Where the coils of a three-phase, 220 V spindle motor leave the stator core, they are pressed into a ring-shaped head at each end, 33 mm inside and 55 mm outside, with the three phases lying one around another in equal tiers. This part separates the innermost phase from the middle one. Measured from the end of the slot insulation, the head is 16 mm long; the wires come out of the slots between 16.2 and 23.7 mm from the axis and must cross to their tiers. The part goes in with the coils, is pressed and varnished with them, runs warm at roughly the slots' 115 °C (an estimate), and is needed 10,000 times a year, two to a motor.

Enamel alone should not hold the voltage between two phases that are pressed together, so a layer of aramid paper goes between them. It is a plain strip, cut on a steel-rule die and rolled. It bends with the coils as they are pressed, takes up varnish and stands the heat. A strip cut to its mean girth, π x 40.25 = 126 mm, would only butt, and where the ends parted in pressing the two phases would lie on each other with no paper between. The strip is therefore 136 mm long, so that its ends lap by about 10 mm; the second layer lies outside the first and takes 0.25 mm from the middle phase's copper there. The model shows the two layers of the lap as one.

Inverter spikes can double the 311 V peak, so at 0.25 mm thick it sees up to 622 / 0.25 = 2.5 kV/mm, which aramid paper holds with a wide margin. Thicker paper would take room from the copper.

Rolled to 40.5 mm outside diameter, or 20.5 mm from the axis at the lap, it leaves the inner phase a tier of 3.5 mm. It is 14 mm wide and ends flush with the outer end of the head. The 2 mm next to the slots stay open, because the wires leave the slots on both sides of the paper's radius and have to cross it there to reach their tiers. In that short stretch the enamel and varnish do the insulating.

The model, in build123d:

```python
"""Inner phase paper."""

from build123d import *

PAPER_T = 0.25
HEAD_L = 16
PHASE_PAPERS = (40.5, 48)
PHASE_PAPER_L = 14
PAPER_LAP = 28  # degrees; 10 mm on the inner paper


def section(outside, inside):
    """Half section of a turned piece."""
    return Face(Wire.make_polygon([(x, d / 2) for x, d in dict.fromkeys([*outside, *inside[::-1]])]))


def plain(d, start, end):
    return [(start, d), (end, d)]


def ring(d, bore, start, end):
    return section(plain(d, start, end), plain(bore, start, end))


def make_phase_paper(d):
    with BuildPart() as paper:
        revolve(ring(d, d - 2 * PAPER_T, HEAD_L - PHASE_PAPER_L, HEAD_L), Axis.X)
        # The strip's end laps over its start
        revolve(ring(d + 2 * PAPER_T, d, HEAD_L - PHASE_PAPER_L, HEAD_L), Axis.X, PAPER_LAP)
    return paper.part


inner_paper, outer_paper = [make_phase_paper(d) for d in PHASE_PAPERS]

result = inner_paper
```
